Ten of these a year form the lower half of the shell that fixes an arm's lifting servo to a small indoor robot. Taking the servo's output axis as datum, with x outward along the arm, y left and z up, the servo case fills x -26.8 to 9, y ±11.75 and z ±9.8 mm with 4 mm corners at its outer end, horns 18 mm across turn beyond y ±12.5, the base plate's top lies at z -13 with 3 mm pins standing 2.5 mm up at x -37 and -16, and the upper half meets this one at z 0 with 3 mm pegs, 3 mm long, at x -39.5, y ±11, M4 bolts through both at x -35, y ±7, and an M2 screw at x 14.5. The next link swings ±45° and comes within 20.5 mm of the axis, and the servo stalls at 0.64 N m.

The case has no mounting ears, so the shell must grip it. At stall it tries to turn with 640 N mm over a length of 35.8 mm, about 18 N at its ends, which printed ABS bears easily.

The half is printed on its sole with the pocket up, so that the clamping face is a clean top face; only the nose needs support. It touches the upper half at the bolts. From there outward it lies 0.2 mm low, so the nose screw pulls the shell onto the case instead of closing on itself. Ribs standing 0.1 mm into the case take up its play along x and y.

Behind the horns the body is 29 mm wide, with 2.55 mm walls beside the case. Further out it narrows to 22.5 mm, 1.25 mm inside each horn. The round nose ends at x 18.5, 2 mm short of the next link.

Pins and pegs each get one round hole and one slot, as a print does not hold their spacing closely. A hexagonal pocket in the nose keeps the M2 nut from turning.

The model, in build123d:

```python
"""Lower root housing."""

from build123d import *

PITCH_R = 108
LEAD_IN = 0.4
M2_CLEAR = 2.2
M4_CLEAR = 4.5
NUT_TRAP, NUT_SEAT = 4.1, 3.6  # across flats; its floor from the split
ROOT_DOWEL = (3, 6)
DOWEL_PLAY = 0.2
SLOT_TRAVEL = 0.6  # a pin's slot is this much longer than wide
BOLT_R, BOLT_PITCH = 73, 14
ROOT_DOWELS_R, ROOT_DOWEL_PROUD = (71, 92), 2.5  # the base plate's pins: from the robot's centre, PITCH_R inward of the axis; how far they stand up
SERVO_L, SERVO_W, SERVO_H, SERVO_NOSE, SERVO_CORNER = 35.8, 19.6, 23.5, 9, 4
POCKET_PLAY, CLAMP_GAP = 0.2, 0.4  # a side, between the ribs; left open between the halves
RIB_R, RIB_CRUSH, RIB_START, RIB_RAMP = 0.8, 0.1, 1, 2
FACE_RIBS_X, END_RIBS_Z = (14, 25), (-8, 8)
ROOT_IN, ROOT_SHOULDER, ROOT_W, ROOT_H = 65, 96, 29, 26
SLEEVE_W, NOSE_R, ROOT_NOSE_X, ROOT_SCREW_X = 22.5, 13, 5.5, 14.5
NOSE_SEAT, ROOT_SINK_D, EDGE_R = 5, 5, 0.6
PEG_D, PEG_H, PEG_X, PEG_PITCH = 3, 3, -39.5, 22  # between the halves
BOTTOM = (Align.CENTER, Align.CENTER, Align.MIN)
TOP = (Align.CENTER, Align.CENTER, Align.MAX)
FLIP = Rot(180, 0, 0)
ON_ITS_SIDE = Plane((0, 0, 0), (-1, 0, 0), (0, -1, 0)).location  # a pitch servo, output to the right
BOLTS_Y = (-BOLT_PITCH / 2, BOLT_PITCH / 2)


def spot(x, y, turn=0):
    return Pos(x, y) * Rot(0, 0, turn)


def row(count, pitch, y=0):
    """Pin places of a row along x."""
    return [((k - (count - 1) / 2) * pitch, y) for k in range(count)]


def servo_outline(play=0):
    """The servo case seen along its output."""
    with BuildSketch() as outline:
        with Locations((SERVO_L / 2 - SERVO_NOSE, 0)):
            Rectangle(SERVO_L + 2 * play, SERVO_W)
        fillet(outline.vertices().group_by(Axis.X)[0], SERVO_CORNER)
    return outline.sketch


def servo_pocket():
    """The room for a servo, in its axes: the case's width, and its length and height between crush ribs."""
    back = RIB_R - RIB_CRUSH
    ribs = [(x, s * (SERVO_H / 2 + back)) for x in FACE_RIBS_X for s in (-1, 1)]
    ribs += [(x, z) for x in (-SERVO_NOSE - back, SERVO_L - SERVO_NOSE + back) for z in END_RIBS_Z]
    with BuildPart() as pocket:
        extrude(servo_outline(POCKET_PLAY), amount=SERVO_H / 2 + POCKET_PLAY, both=True)
        with Locations(*[Plane((x, s * RIB_START, z), (1, 0, 0), (0, s, 0)) for x, z in ribs for s in (-1, 1)]):
            Cone(RIB_R / 2, RIB_R, RIB_RAMP, align=BOTTOM, mode=Mode.SUBTRACT)
            with Locations((0, 0, RIB_RAMP)):
                Cylinder(RIB_R, SERVO_W / 2, align=BOTTOM, mode=Mode.SUBTRACT)
    return pocket.part


def pin_seats(d, pitch, depth):
    """The room for two pins in a row along x, under z = 0: a hole places the piece and a slot aims it."""
    (hole, slot), width = row(2, pitch), d + DOWEL_PLAY
    with BuildPart() as seats:
        for size, deep, taper in ((width, depth, 0), (width + 2 * LEAD_IN, LEAD_IN, 45)):  # the seats, then their lead-ins
            with BuildSketch(Plane((0, 0, 0), (1, 0, 0), (0, 0, -1))):
                with Locations(hole):
                    Circle(size / 2)
                with Locations(slot):
                    SlotCenterToCenter(SLOT_TRAVEL, size)
            extrude(amount=deep, taper=taper)
    return seats.part


side = -1

inner, shoulder, heel = ROOT_IN - PITCH_R, ROOT_SHOULDER - PITCH_R, SERVO_NOSE - SERVO_L - POCKET_PLAY
near, far = ROOT_DOWELS_R
pocket, peg_seats, dowel_seats = servo_pocket(), pin_seats(PEG_D, PEG_PITCH, PEG_H + 1), pin_seats(ROOT_DOWEL[0], far - near, ROOT_DOWEL_PROUD + 1)
with BuildPart() as half:
    with Locations((inner, 0)):
        Box(shoulder - inner, ROOT_W, ROOT_H, align=(Align.MIN, Align.CENTER, Align.CENTER))
    fillet(half.edges().filter_by(Axis.Z), EDGE_R)
    with BuildSketch(Plane.XZ):
        with Locations((ROOT_NOSE_X, 0)):
            Circle(NOSE_R)
            Rectangle(ROOT_NOSE_X - shoulder, ROOT_H, align=(Align.MAX, Align.CENTER))
    extrude(amount=SLEEVE_W / 2, both=True)
    add(ON_ITS_SIDE * pocket, mode=Mode.SUBTRACT)
    split(bisect_by=Plane.XY, keep=Keep.TOP if side > 0 else Keep.BOTTOM)
    with Locations((heel - LEAD_IN, 0)):  # the halves meet at the bolts, and stand open from there to the nose screw
        Box(2 * SERVO_L, ROOT_W, CLAMP_GAP, align=(Align.MIN, Align.CENTER, Align.CENTER), mode=Mode.SUBTRACT)
    with BuildSketch(Plane.XY.offset(side * CLAMP_GAP / 2)):  # lead-in for the servo
        with Locations((heel - LEAD_IN, 0)):
            Rectangle(SERVO_L - SERVO_NOSE + shoulder, SERVO_H + 2 * (POCKET_PLAY + LEAD_IN), align=(Align.MIN, Align.CENTER))
    extrude(amount=LEAD_IN, dir=(0, 0, side), taper=45, mode=Mode.SUBTRACT)
    if side > 0:
        with Locations(*[(PEG_X, y) for y, _ in row(2, PEG_PITCH)]):
            Cylinder(PEG_D / 2, PEG_H, align=TOP)
        chamfer(half.edges().group_by(Axis.Z)[0], LEAD_IN)
    else:
        add(spot(PEG_X, 0, 90) * peg_seats, mode=Mode.SUBTRACT)
        add(FLIP * Pos((near + far) / 2 - PITCH_R, 0, ROOT_H / 2) * dowel_seats, mode=Mode.SUBTRACT)
    with Locations(*[(BOLT_R - PITCH_R, y) for y in BOLTS_Y]):
        Hole(M4_CLEAR / 2)
    with Locations((ROOT_SCREW_X, 0)):
        Hole(M2_CLEAR / 2)
    with BuildSketch(Plane.XY.offset(NOSE_SEAT if side > 0 else -NUT_SEAT)):
        with Locations((ROOT_SCREW_X, 0)):
            if side > 0:
                Circle(ROOT_SINK_D / 2)
            else:
                RegularPolygon(NUT_TRAP / 2, 6, major_radius=False, rotation=30)
    extrude(amount=side * NOSE_R, mode=Mode.SUBTRACT)

result = half.part
```
